Stylists dislike scissors that clack. This part ends the closing stroke softly, and its height decides how far the blades close. Dimensions are in mm, from the face of the steel collar that holds it.

- The collar's flat face is 4.4 across. Its socket is 2.5 across at the mouth with a 0.2 chamfer, and 2 deep. From 1 down to the floor it widens to 3.3.
- The part is pushed in by hand and must not fall out. No glue.
- With the scissors shut, the opposite ring just touches it at 1.7 above the face.
- About 300 strokes a day, and now and then a squeeze of 60 N.
- Pivot oil and disinfectant get on it.

Nitrile rubber is soft enough to quiet the stroke and stands oil. The head is a dome 3.5 mm across and 1.7 mm high: it touches at a small spot first and stiffens as it flattens. Its flat shoulder rests on the collar and takes the normal end of a stroke. In a hard squeeze the rubber sinks until the plug stands on the socket floor and shares the load.

The plug is 2.6 mm across, 0.1 mm over the socket's mouth, so it doesn't rattle. Its barb is 3.1 mm across. It squeezes through the 2.5 mm mouth on a tapered nose and opens out behind the lip, 0.3 mm on each side. The plug ends 0.2 mm above the socket floor, so the shoulder always seats first.

It is compression moulded. The mould parts at the shoulder, the widest place, and the barb is small enough to strip out of it.

CAD program (CadQuery, mm):

```python
"""Bumper."""

import cadquery as cq

CHAMFER = 0.2
SOCKET_DEPTH = 2
UNDERCUT_W = 1
BUMPER_D, BUMPER_H = 3.5, 1.7
PLUG_D, PLUG_L, BARB_D, BARB_LAND = 2.6, 1.8, 3.1, 0.3  # the barb snaps into the undercut
LIP = SOCKET_DEPTH - UNDERCUT_W
DOME_R = (BUMPER_H**2 + (BUMPER_D / 2) ** 2) / (2 * BUMPER_H)

result = (
    cq.Workplane("XZ")
    .moveTo(0, -PLUG_L)
    .lineTo(PLUG_D / 2 - CHAMFER, -PLUG_L)
    .lineTo(BARB_D / 2, -LIP - BARB_LAND)
    .lineTo(BARB_D / 2, -LIP)
    .lineTo(PLUG_D / 2, -LIP)
    .lineTo(PLUG_D / 2, 0)
    .lineTo(BUMPER_D / 2, 0)
    .radiusArc((0, BUMPER_H), -DOME_R)
    .close()
    .revolve(360, (0, 0), (0, 1))
)
```
